- Single bolt that holds a wafer carousel's spigot in the socket of a motor shaft. Separate pins carry the torque.
- Lengths run back from the shaft's front end, level with the spigot's.
- Spigot: 30 mm long, bored 8.2 mm, with a front recess 12.7 mm wide and 10 mm deep. The head must stay inside the recess and seal there with a 10 x 1.5 mm O-ring.
- Behind the spigot the shaft is bored 10.2 mm.
- A threaded rod in that bore starts at 36 mm: 1/4-20 UNC, 20 mm deep. It must be drawn forward, so nothing but the thread may touch it.
- Tightened to 6 N m from the front with a hexagon key.
- Deionized water and nitrogen at 20 to 80 °C reach the head. It must not rust.
- 300 a year.

Space decides the head: 12.6 mm across and 8 mm high, it lies 2 mm below the spigot's end. Its O-ring groove has a 10.3 mm root, which leaves 1.2 mm for the 1.5 mm cord, a squeeze of 20%. Water then can't pass the head.

The 7.94 mm shoulder fills the spigot's bore with 0.13 mm to spare all round. It is 23 mm long and ends 3 mm short of the threaded rod. If it reached the rod, the bolt would tighten against that and leave the spigot loose. 

The weakest section is the thread relief, 4.7 mm across. At 6 N m the pull is about 6 / (0.2 × 0.00635) = 4.7 kN, or 4,700 / 17.3 = 272 MPa. Annealed 316L would yield at that. Aged 17-4PH holds about 1,000 MPa and resists the water once passivated.

It is turned from bar already aged, and the 5 mm hexagon is broached.

CAD program (FreeCAD, mm):

```python
"""Shoulder bolt. Z runs back from the head's seat in the spigot, 10 mm behind the shaft's front end."""

import math
import FreeCAD as App
import Part
from FreeCAD import Vector

EDGE = 0.5  # usual chamfer
SPIGOT_RECESS = 12.7
BOLT_THREAD, BOLT_THREAD_L, SHOULDER_D, SHOULDER_L = 6.35, 19, 7.94, 23  # 1/4-20 UNC
BOLT_HEAD_D, BOLT_HEAD_H, BOLT_KEY, BOLT_KEY_DEPTH = SPIGOT_RECESS - 0.1, 8, 5, 4
HEAD_GROOVE = (10.3, -4, 2)
THREAD_RELIEF = (4.7, SHOULDER_L, 2.65)


def radial(r, angle, z):
    return Vector(r * math.cos(math.radians(angle)), r * math.sin(math.radians(angle)), z)


def hexagon(flats, low, high):
    # Each flat has a point at its middle, where the round bore touches it
    points = []
    for i in range(6):
        points.append(radial(flats / math.sqrt(3), 60 * i, low))
        points.append(radial(flats / 2, 60 * i + 30, low))
    face = Part.Face(Part.makePolygon(points + points[:1]))
    return face.extrude(Vector(0, 0, high - low))


tip = SHOULDER_L + BOLT_THREAD_L
head_r, shoulder_r, thread_r = BOLT_HEAD_D / 2, SHOULDER_D / 2, BOLT_THREAD / 2
groove_d, groove_low, groove_width = HEAD_GROOVE
relief_d, relief_low, relief_width = THREAD_RELIEF

# Half section: radius, height
section = [
    (0, -BOLT_HEAD_H),
    (head_r - EDGE, -BOLT_HEAD_H),
    (head_r, -BOLT_HEAD_H + EDGE),
    (head_r, groove_low),
    (groove_d / 2, groove_low),
    (groove_d / 2, groove_low + groove_width),
    (head_r, groove_low + groove_width),
    (head_r, -EDGE),
    (head_r - EDGE, 0),
    (shoulder_r, 0),
    (shoulder_r, SHOULDER_L),
    (relief_d / 2, relief_low),
    (relief_d / 2, relief_low + relief_width),
    (thread_r, relief_low + relief_width),
    (thread_r, tip - 0.9),
    (thread_r - 0.9, tip),
    (0, tip),
]
profile = Part.makePolygon([Vector(r, 0, z) for r, z in section + section[:1]])
bolt = Part.Face(profile).revolve(Vector(0, 0, 0), Vector(0, 0, 1), 360)

key_floor = BOLT_KEY_DEPTH - BOLT_HEAD_H
bolt = bolt.cut(hexagon(BOLT_KEY, -BOLT_HEAD_H, key_floor))
bolt = bolt.cut(Part.makeCylinder(BOLT_KEY / 2, 1, Vector(0, 0, key_floor)))  # chip room

result = bolt.removeSplitter()
Part.show(result)
```
